A small radar rides on top of each front arm of a drone, in a housing that covers only the upper half of the arm's 25 mm carbon tube; this part closes the housing from below. From the tube's axis under the middle of the radar, the housing's rim lies level with the axis and measures 76 × 32 mm with 4 mm corners, the motor pod begins 39 mm outboard, and nothing may hang more than 30 mm below, where the propeller turns and draws air down past the arm. It carries only its own weight, vibration and rain, and 16,000 are needed a year.

With hardly any load, what matters is a clean joint and little drag. I mould a thin shell in PC-ABS, 1.5 mm thick in its floor and ends and 1.6 to 2.1 mm in its long sides, which are thickest next to the floor. Its rim repeats the housing's 76 × 32 mm outline, so that the two can be bonded edge to edge.

Below the rim it narrows from 32 mm to 14 mm at 15.2 mm under the axis. Air flows down past the tube, so this is the trailing side, and a tapered end leaves less wake over the propeller than a square box would.

The end walls are cut to half-rounds of 25.15 mm, which leaves 0.075 mm for glue round the tube. Only these two edges touch it; elsewhere the shell stands clear, so one core forms both seats and no long bore has to fit. The bond is narrow, but the part weighs only a few grams. Floor and walls meet in small fillets inside.

The part in build123d (millimetres):

```python
"""Radar saddle."""

import math
from build123d import *

GLUE = 0.15
TUBE_D = 25
RADOME = (76, 32, 21.5)
RADOME_WALL = 1.5
X = Vector(1, 0, 0)
Z = Vector(0, 0, 1)


def sin(degrees):
    return math.sin(math.radians(degrees))


def tan(degrees):
    return math.tan(math.radians(degrees))


def outline(corners, radius=0):
    """A face through corners (x, y), rounded by radius; a corner (x, y, r) has its own."""
    spots, edges, ends = [Vector(*c[:2]) for c in corners], [], []
    for k, here in enumerate(spots):
        r = corners[k][2] if len(corners[k]) > 2 else radius
        a, b = (spots[k - 1] - here).normalized(), (spots[(k + 1) % len(spots)] - here).normalized()
        half = a.get_angle(b) / 2
        ends.append((here + a * (r / tan(half)), here + b * (r / tan(half))))
        if r:
            edges.append(Edge.make_three_point_arc(ends[k][0], here + (a + b).normalized() * (r / sin(half) - r), ends[k][1]))
    edges += [Edge.make_line(ends[k - 1][1], ends[k][0]) for k in range(len(spots)) if (ends[k - 1][1] - ends[k][0]).length > 1e-6]
    return Face(Wire.combine(edges)[0])


def oblong(x0, x1, y0, y1, radius=0):
    return outline([(x0, y0), (x1, y0), (x1, y1), (x0, y1)], radius)


def centred(width, height, radius=0, at=(0, 0)):
    return oblong(at[0] - width / 2, at[0] + width / 2, at[1] - height / 2, at[1] + height / 2, radius)


def coved(solid, radius, toward):
    """Rounds the edges at one end of a solid. Cut as a hollow, it leaves a fillet between floor and walls."""
    return solid.fillet(radius, solid.faces().sort_by(Axis((0, 0, 0), toward))[-1].edges())


def peg(at, along, d, length, draft=0):
    """A round boss or pin, d across at its foot."""
    foot = Plane(at, z_dir=along)
    return Solid.make_cone(d / 2, d / 2 - length * tan(draft), length, foot) if draft else Solid.make_cylinder(d / 2, length, foot)


def listed(solids):
    return [s for item in solids for s in (listed(item) if isinstance(item, (list, tuple)) else item.solids())]


def join(*solids):
    add(listed(solids))


def cut(*solids):
    add(listed(solids), mode=Mode.SUBTRACT)


def lofted(*faces, ruled=True):
    return Solid.make_loft([f.outer_wire() for f in faces], ruled)


def level(z, face):
    return Plane.XY.offset(z) * face


def saddle_skin(inset=0):
    long, wide, _ = RADOME
    rim, knee, foot = Vector(inset, long, wide), Vector(inset / 2 - 7, long - 0.4, wide - 2), Vector(inset - 15.2, long - 1, 14)
    knees = [knee + (end - knee) / 8 for end in (rim, foot)] if inset == RADOME_WALL else [knee]  # eased on the inside
    return lofted(*[level(z, centred(a - 2 * inset, b - 2 * inset, 4 - inset)) for z, a, b in (rim, *knees, foot)])


skin = saddle_skin
toward = -Z

with BuildPart() as shell:
    join(skin())
    cut(coved(skin(RADOME_WALL), RADOME_WALL / 2, toward), peg((-60, 0, 0), X, TUBE_D + GLUE, 120))

result = shell.part
```
